Background: the legs of a folding table turn on M6 bolts under its board. A bracket on each side of every pivot carries the bolt.

- Bolt axis parallel to the board, 12 mm below it.
- Inner side: a friction washer, 18 mm outside, bears on the bracket.
- Outer side: a conical washer, 14 mm outside, and a bolt head or nut, 10 mm across flats.
- The bolt clamps with 3.2 kN. Folding the leg turns each bracket with up to 5 N m about the bolt's axis. A push on the open leg loads a bracket with up to 175 N along the board and 175 N away from it.
- Fixed to 18 mm MDF, from below, with a straight driver, after the bolt is in place.
- Indoor use.
- 160,000 a year.

An angle bracket suits both faces: an upright plate for the bolt and a flange under the board. At this number a progressive die makes it, from 2 mm S235, tumbled and zinc plated.

The flange turns outward, so the inner face is free for the friction washer. It is 38 mm wide and 26 mm deep. Its two screws sit 13 mm to either side of the bolt. Their 8 mm heads, and the driver, pass the conical washer by 2 mm, so the bracket can be screwed on with its bolt fitted. The open leg loads a screw most, with 175 N of pull (the flange pries at 2 to 1) and 175 x 12 / 26 = 81 N. Pull-out needs a test.

The plate narrows from 38 to 20 mm and ends 22 mm below the board. The 6.4 mm bolt hole starts 4.8 mm below the bend, more than two thicknesses, so bending does not pull it oval.

CAD program (CadQuery, mm):

```python
"""Hinge bracket."""

import math

import cadquery as cq

SHEET, SHEET_R, FLANGE, FLANGE_R, SCREW_LINE = 2, 2, 26, 3, 13.5  # pressed fittings
KNEE = SHEET + SHEET_R
SCREW_HOLE = 4.5
PIVOT_HOLE = 6.4
PIVOT_DEPTH = 12
LUG_W = 20
BRACKET_W = 38
BRACKET_PITCH = 26

BRACKET_OUTLINE = [(BRACKET_W / 2, -KNEE), (BRACKET_W / 2, -8), (LUG_W / 2, -PIVOT_DEPTH - LUG_W / 2),
                   (-LUG_W / 2, -PIVOT_DEPTH - LUG_W / 2), (-BRACKET_W / 2, -8), (-BRACKET_W / 2, -KNEE)]

# A flange under z = 0 that runs to +y, with its bend down into a plate whose front face is y = 0.
c45 = math.sqrt(0.5)
flange = (
    cq.Workplane("YZ", origin=(-BRACKET_W / 2, 0, 0))
    .moveTo(0, -KNEE)
    .threePointArc((KNEE * (1 - c45), -KNEE * (1 - c45)), (KNEE, 0))
    .lineTo(FLANGE, 0)
    .lineTo(FLANGE, -SHEET)
    .lineTo(KNEE, -SHEET)
    .threePointArc((KNEE - SHEET_R * c45, -KNEE + SHEET_R * c45), (SHEET, -KNEE))
    .close()
    .extrude(BRACKET_W)
    .edges("|Z and >Y")
    .fillet(FLANGE_R)
    .faces(">Z")
    .workplane(origin=(0, SCREW_LINE, 0))
    .rarray(BRACKET_PITCH, 1, 2, 1)
    .hole(SCREW_HOLE)
)

plate = (
    cq.Workplane("XZ")
    .polyline(BRACKET_OUTLINE)
    .close()
    .extrude(-SHEET)
    .edges("|Y")
    .filter(lambda e: abs(e.Center().z + 8) < 0.01)
    .fillet(2)
    .edges("|Y and <Z")
    .fillet(4)
    .faces("<Y")
    .workplane(origin=(0, 0, -PIVOT_DEPTH))
    .hole(PIVOT_HOLE)
)

result = plate.union(flange)
```
